One cross pin at the root of a folding sensor arm does two jobs: two stays swing on its ends, and a rubber stop sleeve sits on its middle. Working outward from the centre on both sides, the sleeve (6 mm bore) fills the space between two fixed cheeks; the cheeks run from 12 to 16 mm and have 6.1 mm holes; the stays' nylon eyes, with 6.3 mm bores, run from 16.3 to 22.8 mm. A 9 mm washer and an M3 × 6 screw keep each eye on and must not pinch it. When the arm drops onto its stop, the sleeve can load the pin with 150 N. It lives outdoors in the wet, and 100 are made a year.

Drawn brass rod comes at 6 mm with a surface good enough for a nylon eye to swing on, doesn't rust, and turns and taps quickly. Only the ends need work.

Length settles the fit. At 46 mm, each end stands 0.2 mm beyond its eye, so the washer tightens against brass and the eye stays free. The M3 threads are 8 mm deep for a screw that enters 5.2 mm.

Taking the 150 N at mid-span over 28 mm between the cheeks' middles, bending is 150 × 28 / 4 = 1,050 N·mm. On 21 mm³ that is 50 MPa, low for brass. The drilled ends stop more than 12 mm from the centre, so the loaded middle is solid. Chamfers of 0.5 mm help the pin through cheeks and sleeve.

CAD program (build123d, mm):

```python
"""Stay pin."""

from math import radians, tan
from build123d import *

PRINT_PLAY = 0.3  # gap along the pin between each cheek and its eye
LEAD_IN = 0.5
M3 = 3
AXLE_LONG = 24
CHEEK = 4
STAY_PIN = 6
STAY_EYE_THICK = 6.5
STAY_TAP = 8
STAY_Y = AXLE_LONG / 2 + CHEEK + PRINT_PLAY + STAY_EYE_THICK / 2
STAY_END = STAY_Y + STAY_EYE_THICK / 2 + 0.2
ADD = Mode.ADD


def outline(points, on=Plane.XY, r=0, inset=0):
    with BuildSketch(on) as sketch:
        Polygon(*points, align=None)
        if inset:
            offset(amount=-inset, kind=Kind.INTERSECTION)
        if r:
            fillet(sketch.vertices(), r)
    return sketch.sketch


def turned(profile, mode=ADD, on=Plane.XY):
    """Revolves (diameter, height) points about the plane's normal."""
    across = Plane(on.origin, x_dir=on.x_dir, z_dir=-on.y_dir)
    revolve(outline([(d / 2, z) for d, z in profile], across), Axis(on.origin, on.z_dir), mode=mode)


def bore_to_point(d, mouth, floor):
    """Profile of a drilled hole, from its point to its mouth."""
    cone = d / 2 / tan(radians(59))
    return [(0, floor + (cone if floor > mouth else -cone)), (d, floor), (d, mouth)]


with BuildPart() as part:
    turned([(0, 0), (STAY_PIN, 0), (STAY_PIN, STAY_END - LEAD_IN), (STAY_PIN - 1, STAY_END), (M3, STAY_END), (M3, STAY_END - STAY_TAP),
            *bore_to_point(2.5, STAY_END - STAY_TAP, STAY_END - STAY_TAP - 2)[::-1]])
    mirror(about=Plane.XY)

result = part.part
```
